In a floppy disk drive this slide lies on the floor and turns a button push into lift for the disk housing. Datum: spindle axis and floor top; x rearward, z up. Positions are with the slide pushed back; it works 6 mm forward from there.

- Guide pins, 4 mm: (-24.5, ±36), (3.5, 38), (32, -20); clips 0.95 above the floor.
- Housing rollers, 3.8 mm: x -21.5 and 30, y ±46.4 to ±47.5, z 7.3. They drop 3.8 as the slide goes forward. Raised, the front pair presses up, the rear pair down.
- Springs: 3.5 N each, forward, at (20.5, ±41, -5.1).
- Holding claw: face x 46.5, y -32.5 to -34.3.
- Button: slot 1.1 x 10.8 at (-36, -38.5, -3), with a snap nose; push 15 N.
- Damper: 1.8 mm pin circling (66, 41) at radius 3.9.
- Clear: 5 mm pins (31, ±40); 3.7 mm collar (-28.3, -28.3); housing ears, x ±2.1, down to z 5.4; near-side brake shoe, x -10 to -4.5, down to z 2.8; 20 mm spindle hub (0, 0) and, behind it, the lower head's platform, y ±5.7; 1.5 mm switch plungers (-36.75, 34.5) and (-36.75, 40).
- Floor openings: for the springs' tabs, x 13.5 to 23.5, y ±38.5 to ±43.5; for the button, from the floor's front edge to x -33.2, y -46 to -31.
- 300,000 a year.

Everything here lies flat on the floor except the rollers, the springs and the button, so one sheet with bent edges can do it all. I stamp it from 0.8 mm mild steel, zinc plated; under clips at 0.95 mm that leaves 0.15 mm to slide in.

Four slots, 4.3 mm wide, run on the guide pins. Their ends are the stops and allow 6.5 mm: the 6 mm stroke and 0.5 mm for the claw to drop in behind.

Both sides turn up into walls that carry the ramps, 4.0 mm wide for 3.8 mm rollers. The front ramps rise 3.8 mm, at 32 degrees, and the rear ones 4.04 mm, at 34. The front rollers press on the upper flank and the rear ones on the lower, so equal ramps would let the housing tip by their play. The ramps are open at the top, so that the housing can be lowered in. Their lower ends come within 0.1 mm of the bends, which would pull a finished slot out of shape, so they are pierced after the walls are bent.

The walls dip for the ears and the shoe. Tabs bent down take the springs and the button, and a cross slot takes the damper's pin.

The part in FreeCAD (millimetres):

```python
"""Eject slide, in the drive's coordinates: the brief's datum lies at (-106.5, 1.5, 12.4)."""

import FreeCAD as App
import Part
from FreeCAD import Vector
from math import atan2, cos, degrees, radians, sin, tan

X, Y, Z = Vector(1, 0, 0), Vector(0, 1, 0), Vector(0, 0, 1)
SIDES = (-1, 1)  # near, far


def polar(centre, radius, angle):
    return centre[0] + radius * cos(radians(angle)), centre[1] + radius * sin(radians(angle))


EYE_D = 1.3  # for a spring's hook
AXIS, SPINDLE_X = 1.5, -106.5  # spindle and heads lie on y = AXIS
SPINDLE = (SPINDLE_X, AXIS)
HOLES_X, HOLES_Y = SPINDLE_X + 31, 40  # the case is laid out from its two locating holes, beside the head window
DISK_EDGE = HOLES_X + 17.5
DISK_STOP = DISK_EDGE + 0.3  # the pins locate the disk, so its stops stand a little beyond
LOCATING_PINS = [(HOLES_X, AXIS + s * HOLES_Y) for s in SIDES]
FLOOR = 12.4
THIN, THIN_R = 0.8, 0.5
STROKE, OVERTRAVEL, LIFT = 6, 0.5, 3.8
RAMP_PLAY = 0.12  # lowered, the ramps' upper flanks press the rollers down
RAMP_TOPS = (-RAMP_PLAY, RAMP_PLAY)  # raised, the head arm tips the housing: front rollers against the upper flanks, rear ones on the lower
RAMPS = [degrees(atan2(LIFT + RAMP_PLAY + top, STROKE)) for top in RAMP_TOPS]
SLIDE_HALF, SLIDE_INNER, SLIDE_FRONT, CROSSBAR_X = 47.4, 32.5, -139, SPINDLE_X - 13
CAM_WALL_X, CAM_WALL_TOP = (-132.8, -54), 23.6
CAM_DIPS = {-1: ((-117.5, -87.5), 15), 1: ((-113, -97.5), 17.4)}  # room for the ears, and on the near side for the brake's shoe
TAIL_X, TAIL_Y = -33, 39.2
CLAW_X, CLAW_NOTCH, CLAW_DEPTH = -60, 4.5, 1.8
GUIDE_PINS, GUIDE_D = [(-131, AXIS - 36), (-131, AXIS + 36), (-103, AXIS + 38), (-74.5, AXIS - 20)], 4  # the last stands under the head window
EJECT_SPRING_X, EJECT_SPRING_Y, EJECT_SPRING_Z = (-118, -86), [AXIS + s * 41 for s in SIDES], 7.3  # under the floor
BUTTON_TAB_X, BUTTON_Y, BUTTON_Z, BUTTON_TAB_W = -142.5, -37, 9.4, 10.6
NOSE_Y, NOSE_Z = (2, 3.6), (-0.8, 0.6)  # the button's nose, which snaps into a window of the tab
HOUSING_TOP = 22.4
CHANNEL_H = 3.8
HOUSING_UNDER = HOUSING_TOP - THIN
HOUSING_BOTTOM = HOUSING_UNDER - CHANNEL_H - THIN
ROLLER_X = (-128, -76.5)
ROLLER_Z = (HOUSING_TOP + HOUSING_BOTTOM) / 2
ROLLER_D = 3.8
DAMPER = (-40.5, 42.5)
CRANK = 3.9
CRANK_PIN = 1.8
CRANK_X, CRANK_Y = (STROKE - OVERTRAVEL) / 2, (1.4, CRANK + 0.2)  # the slide's slot for the crank, which swings evenly about its middle
SPINDLE_SCREWS = [polar(SPINDLE, 40, a) for a in (45, 225)]
BUTTON_H = 5


def at_x(x):
    return lambda y, z: Vector(x, y, z)  # drawn in y and z


def at_y(y):
    return lambda x, z: Vector(x, y, z)  # drawn in x and z


def at_z(z):
    return lambda x, y: Vector(x, y, z)


def outline(plane, *corners):
    """A polygon; a third number rounds that corner."""
    points = [plane(*c[:2]) for c in corners]
    turns = []
    for i, c in enumerate(corners):
        point = points[i]
        if len(c) == 2:
            turns.append((point,))
            continue
        radius = c[2]
        back = (points[i - 1] - point).normalize()
        ahead = (points[(i + 1) % len(points)] - point).normalize()
        half = back.getAngle(ahead) / 2
        setback = radius / tan(half)
        middle = (back + ahead).normalize() * (radius / sin(half) - radius)
        turns.append((point + back * setback, point + middle, point + ahead * setback))
    edges = []
    for i, turn in enumerate(turns):
        edges.append(Part.LineSegment(turns[i - 1][-1], turn[0]).toShape())
        if len(turn) == 3:
            edges.append(Part.Arc(*turn).toShape())
    return Part.Face(Part.Wire(edges))


def patch(plane, us, vs, radius=0):
    """A rectangle between two pairs of coordinates."""
    corners = [(us[0], vs[0]), (us[1], vs[0]), (us[1], vs[1]), (us[0], vs[1])]
    return outline(plane, *[(*c, radius) if radius else c for c in corners])


def tab(plane, us, root, tip, radius):
    """A tab between two coordinates, from its root to a tip with rounded corners."""
    return outline(plane, (us[0], root), (us[1], root), (us[1], tip, radius), (us[0], tip, radius))


def slot(plane, a, b, width):
    angle = degrees(atan2(b[1] - a[1], b[0] - a[0]))
    a1, a2, a3 = (plane(*polar(a, width / 2, angle + turn)) for turn in (90, 180, 270))
    b1, b2, b3 = (plane(*polar(b, width / 2, angle + turn)) for turn in (-90, 0, 90))
    return Part.Face(Part.Wire([
        Part.Arc(a1, a2, a3).toShape(),
        Part.LineSegment(a3, b1).toShape(),
        Part.Arc(b1, b2, b3).toShape(),
        Part.LineSegment(b3, a1).toShape(),
    ]))


def about(middle, half):
    return middle - half, middle + half


def bend(body, corner, leg, other, t, r):
    """Turns the square corner between two legs of sheet into a bend. Of the corner's x, y and z, one is a pair: from, to."""
    start, end = (Vector(*[c[k] if isinstance(c, tuple) else c for c in corner]) for k in (0, 1))

    def plane(u, v):
        return start + leg * u + other * v

    outer = t + r
    centre = (outer, outer)
    square = patch(plane, (0, outer), (0, outer)).extrude(end - start)
    arc = Part.Face(Part.Wire([
        Part.Arc(plane(0, outer), plane(*polar(centre, outer, 225)), plane(outer, 0)).toShape(),
        Part.LineSegment(plane(outer, 0), plane(outer, t)).toShape(),
        Part.Arc(plane(outer, t), plane(*polar(centre, r, 225)), plane(t, outer)).toShape(),
        Part.LineSegment(plane(t, outer), plane(0, outer)).toShape(),
    ])).extrude(end - start)
    return body.cut(square).fuse(arc)


PLAY = 0.15

near, far = AXIS - SLIDE_HALF, AXIS + SLIDE_HALF
inner, button = about(AXIS, SLIDE_INNER), about(BUTTON_Y, BUTTON_TAB_W / 2)
relief, top = SLIDE_HALF - THIN - THIN_R - 0.6, FLOOR + THIN
ear, corner = (GUIDE_PINS[3][0] - 5, GUIDE_PINS[3][1] + 5), GUIDE_PINS[1][0] - 4  # an ear for the last guide pin; the far corner clears the switches

slide = outline(
    at_z(FLOOR),
    (CAM_WALL_X[0], near), (CAM_WALL_X[1], near), (CAM_WALL_X[1], inner[0], 1), (CLAW_X, inner[0]), (CLAW_X, inner[0] - CLAW_DEPTH),
    (CLAW_X - CLAW_NOTCH, inner[0] - CLAW_DEPTH, 0.4), (CLAW_X - CLAW_NOTCH, ear[1], 2), (*ear, 2), (ear[0], inner[0], 2),
    (CROSSBAR_X + 5, inner[0], 2), (CROSSBAR_X, inner[0] + 8, 2), (CROSSBAR_X, inner[1] - 8, 2),
    (CROSSBAR_X + 5, inner[1], 2), (DISK_STOP, inner[1], 1), (DISK_STOP, TAIL_Y, 3), (TAIL_X, TAIL_Y, 1), (TAIL_X, far, 1),
    (CAM_WALL_X[1] + 1.5, far, 0.5), (CAM_WALL_X[1] + 1.5, AXIS + relief, 0.5), (CAM_WALL_X[1], AXIS + relief, 0.5), (CAM_WALL_X[1], far),
    (CAM_WALL_X[0], far), (CAM_WALL_X[0], AXIS + relief, 0.5), (corner, AXIS + relief, 1), (corner, inner[1], 1), (SLIDE_FRONT, inner[1], 1),
    (SLIDE_FRONT, button[1], 0.5), (BUTTON_TAB_X - THIN / 2, button[1]), (BUTTON_TAB_X - THIN / 2, button[0]), (SLIDE_FRONT, button[0], 0.5),
    (SLIDE_FRONT, AXIS - relief, 0.5), (CAM_WALL_X[0], AXIS - relief, 0.5),
).extrude(Z * THIN)
for x, y in GUIDE_PINS:  # the slots' ends stop the slide
    slide = slide.cut(slot(at_z(FLOOR), (x - OVERTRAVEL + PLAY, y), (x + STROKE - PLAY, y), GUIDE_D + 2 * PLAY).extrude(Z * THIN))
for (x, y), width in (*((p, 5.6) for p in LOCATING_PINS), (SPINDLE_SCREWS[1], 4.3)):
    slide = slide.cut(slot(at_z(FLOOR), (x - OVERTRAVEL, y), (x + STROKE, y), width).extrude(Z * THIN))
slide = slide.cut(slot(at_z(FLOOR), *[(DAMPER[0] + CRANK_X, DAMPER[1] + y) for y in CRANK_Y], CRANK_PIN + 0.2).extrude(Z * THIN))
for y in EJECT_SPRING_Y:
    window = patch(at_z(FLOOR), (EJECT_SPRING_X[1] - 7.5, EJECT_SPRING_X[1] + 1.9), about(y, 2.8), 0.4)
    root = patch(at_z(FLOOR), (EJECT_SPRING_X[1], EJECT_SPRING_X[1] + 3), about(y, 1.9))
    slide = slide.cut(window.extrude(Z * THIN))
    slide = slide.fuse(root.extrude(Z * THIN))

for s in SIDES:
    plane_y = AXIS + s * SLIDE_HALF
    inward = Y * (-s * THIN)
    wall = tab(at_y(plane_y), CAM_WALL_X, FLOOR, CAM_WALL_TOP, 0.6).extrude(inward)
    dip = patch(at_y(plane_y), CAM_DIPS[s][0], (CAM_DIPS[s][1], CAM_WALL_TOP + 2), 1)
    wall = wall.cut(dip.extrude(inward))
    for x, rise, ramp in zip(ROLLER_X, RAMP_TOPS, RAMPS):  # the ramps run out at the top, to let the rollers in
        wall = wall.cut(slot(at_y(plane_y), (x + STROKE, ROLLER_Z - LIFT - RAMP_PLAY),
                             polar((x, ROLLER_Z + rise), 6, 180 - ramp), ROLLER_D + 0.2).extrude(inward))
        mouth = patch(at_y(plane_y), (x - 11.5, x - 1.2), (ROLLER_Z + 2.6, CAM_WALL_TOP + 2))
        wall = wall.cut(mouth.extrude(inward))
    slide = bend(slide.fuse(wall), (CAM_WALL_X, plane_y, FLOOR), Y * -s, Z, THIN, THIN_R)

for y in EJECT_SPRING_Y:
    hook = tab(at_x(EJECT_SPRING_X[1]), about(y, 1.9), top, EJECT_SPRING_Z - 1.9, 0.8).extrude(X * THIN)
    hook = hook.cut(Part.makeCylinder(EYE_D / 2, THIN, Vector(EJECT_SPRING_X[1], y, EJECT_SPRING_Z), X))
    slide = bend(slide.fuse(hook), (EJECT_SPRING_X[1], about(y, 1.9), top), X, Z * -1, THIN, THIN_R)

button_tab = tab(at_x(BUTTON_TAB_X - THIN / 2), button, top, BUTTON_Z - BUTTON_H / 2, 0.8).extrude(X * THIN)
nose = patch(at_x(BUTTON_TAB_X - THIN / 2), (BUTTON_Y + NOSE_Y[0] - 0.3, BUTTON_Y + NOSE_Y[1] + 0.3),
             (BUTTON_Z + NOSE_Z[0] - 0.2, BUTTON_Z + NOSE_Z[1] + 0.2), 0.3)
button_tab = button_tab.cut(nose.extrude(X * THIN))
slide = bend(slide.fuse(button_tab), (BUTTON_TAB_X - THIN / 2, button, top), X, Z * -1, THIN, THIN_R)

result = slide.removeSplitter()
Part.show(result)
```
